- Needed: 200,000 a year, one in each steering servo, as the second step of its reduction.
- Heights are from the servo's underside, in mm.
- Its pin is 1.2 across and stands on a fixed hood. The hood is 2.7 in radius up to z 19.3, then narrows to a boss 1.5 in radius with its top at z 21.6.
- Input: 8-tooth pinion, module 0.35, 20 degrees, shift 0.55, tip 3.78, centres 7.4, z 18.6 to 20.35. Reduction 4.125.
- Output: 28-tooth wheel, module 0.4, shift 0.03, tip 12.0, centres 7.4, z 24.05 to 27.1. Reduction 3.5.
- Between these, on the same axis as both, a pinion of 7.63 tip runs from z 20.4 to 24.05.
- A 12.3 wheel runs below, top at z 18.6; the roof's thrust face is at z 27.15.
- Torque at stall 0.039 N m. Greased, up to 50 °C.

The hood stands where a hub would normally go, so the gear becomes a bell: a 33-tooth wheel at the bottom, a hollow hub over the hood, and an 8-tooth pinion at the top.

The hollow clears the hood by 0.2. Outside, the hub starts at 3.45 in radius, because the neighbour's 7.63 pinion leaves only 3.58 from z 20.4 up, and follows the hood in to 2.6. The neck wall is about 0.9 round the hood's boss; above that, up to the pinion, the neck is solid down to the bore, about 1.95 thick.

Only the part above the hood can run on the pin. That leaves a bore 5.35 long and 1.23 across, with 0.68 of wall under the pinion's teeth. The pinion carries 24 N and is 3.25 high; the wheel sees 7 N and has a face of 1.2.

It is injection moulded in acetal, which runs on steel with grease. The wheel's underside is recessed by 0.2, so the gate marks stay clear of the wheel below.

The part in CadQuery (millimetres):

```python
"""Second gear. Its underside is at z = 0 here, which is z 18.9 from the servo's underside."""

import math
import cadquery as cq

roof_z = 28.5
roof_wall = 1.1
blend_r = 0.3
ceiling_z = roof_z - roof_wall
deck_z = 17.6
lead_in = 0.3
pin_centres = 7.4
stage_2 = (0.35, pin_centres, 0.02, (8, 0.55, 3.78), (33, 0.16, 12.36))
stage_3 = (0.4, pin_centres, 0.015, (8, 0.45, 4.3), (28, 0.03, 12.0))
pressure_deg = 20
first_face = 0.8
second_face = 1.2
output_mesh = 3.35
thrust_gap, roof_gap = 0.05, 0.15  # end float under each gear, and between the gears and the roof's thrust faces
wheel_gap = 0.3  # between wheels that overlap: more than their end float can close
first_z = deck_z + 0.2
second_z = first_z + first_face + wheel_gap
third_z = second_z + second_face + wheel_gap
output_top_z = third_z + output_mesh
end_boss_z = ceiling_z - 0.25  # the roof's thrust face over the second gear
second_high = end_boss_z - roof_gap - second_z
pin_d = 1.2
gear_play = 0.03
pin_boss_r = 1.5
hood_r = 2.7
hood_top_z = 21.6
hood_gap = 0.2
hood_eave_z = 19.3
bell_r, bell_high, neck_r = 3.45, 2.35, 2.6  # hub of the second gear
recess_r, recess_deep = 4.9, 0.2  # under the second gear: it keeps the gate marks off the first wheel


def turned(outline):
    """An outline (r, z) revolved about an upright axis; a third number rounds that corner."""
    points = [corner[:2] for corner in outline]
    half = cq.Sketch().polygon(points + points[:1])
    for r, z, radius in (corner for corner in outline if len(corner) == 3):
        half = half.reset().vertices(cq.selectors.NearestToPointSelector((r, z, 0))).fillet(radius)
    return cq.Workplane("XZ").placeSketch(half.reset()).revolve(360, (0, 0, 0), (0, 1, 0))


def gear_plan(stage, gear, mate, heading, z=0.0):
    """Involute teeth with fully rounded roots; one tooth points along heading."""
    (module, centres, thinning, *_), (teeth, shift, tip_d) = stage, gear
    pressure, pitch_r, step = math.radians(pressure_deg), module * teeth / 2, 360 / teeth
    base_r, tip_r, root_r = pitch_r * math.cos(pressure), tip_d / 2, centres - mate[2] / 2 - module / 4
    thick = module * (math.pi / 2 + 2 * shift * math.tan(pressure)) - thinning

    def half_angle(r):
        roll = math.acos(min(base_r / r, 1))
        return math.degrees(thick / 2 / pitch_r + math.tan(pressure) - pressure - math.tan(roll) + roll)

    def unrolled(r):
        return math.sqrt(max(r * r - base_r * base_r, 0))

    def point(r, angle):
        return r * math.cos(math.radians(angle)), r * math.sin(math.radians(angle))

    round_r = 0.4 * module
    for _ in range(12):  # the round that touches both flanks and the root circle
        round_r = base_r * math.radians(step / 2 - half_angle(root_r + round_r))
    start_r = math.hypot(base_r, max(unrolled(root_r + round_r) - round_r, 0))
    parts = 2 if teeth < 17 else 1  # arcs to a flank
    radii = [math.hypot(base_r, unrolled(start_r) + (unrolled(tip_r) - unrolled(start_r)) * (k / 2 / parts) ** 0.7) for k in range(2 * parts + 1)]
    plan = cq.Workplane("XY", origin=(0, 0, z)).moveTo(*point(start_r, heading - half_angle(start_r)))
    for at in (heading + k * step for k in range(teeth)):
        rising = [point(r, at - half_angle(r)) for r in radii]
        falling = [point(r, at + half_angle(r)) for r in reversed(radii)]
        for k in range(parts):
            plan = plan.threePointArc(rising[2 * k + 1], rising[2 * k + 2])
        plan = plan.threePointArc(point(tip_r, at), falling[0])
        for k in range(parts):
            plan = plan.threePointArc(falling[2 * k + 1], falling[2 * k + 2])
        plan = plan.threePointArc(point(root_r, at + step / 2), point(start_r, at + step - half_angle(start_r)))
    return plan.close()


def pinion_plan(stage, toward, z=0.0):
    *_, pinion, wheel = stage
    return gear_plan(stage, pinion, wheel, toward, z)


def wheel_plan(stage, toward):
    """A gap faces the pinion."""
    *_, pinion, wheel = stage
    return gear_plan(stage, wheel, pinion, toward + 180 / wheel[0])


def gear_bore(z0, z1):
    r = (pin_d + gear_play) / 2
    return turned([(0, z0), (r + 0.1, z0), (r, z0 + lead_in), (r, z1), (0, z1)])


neck_top, seat = output_top_z - second_z, hood_top_z + thrust_gap - second_z
wheel, pinion = wheel_plan(stage_2, 180), pinion_plan(stage_3, 180, neck_top)
mouth_r, throat_r, eave = hood_r + hood_gap, pin_boss_r + hood_gap, hood_eave_z + hood_gap / 2 - second_z
bell = turned([(0, second_face), (bell_r, second_face), (neck_r, bell_high), (neck_r - 0.04, neck_top), (0, neck_top)])
hollow = turned([(0, 0), (recess_r, 0), (recess_r - recess_deep, recess_deep), (mouth_r + 0.02, recess_deep), (mouth_r, eave),
                 (throat_r + 0.03, eave + mouth_r - throat_r, blend_r), (throat_r, seat, 0.15), (0, seat)])
bore = gear_bore(seat, second_high)

result = (
    wheel.extrude(second_face)
    .union(bell)
    .union(pinion.extrude(second_high - neck_top))
    .cut(hollow)
    .cut(bore)
)
```
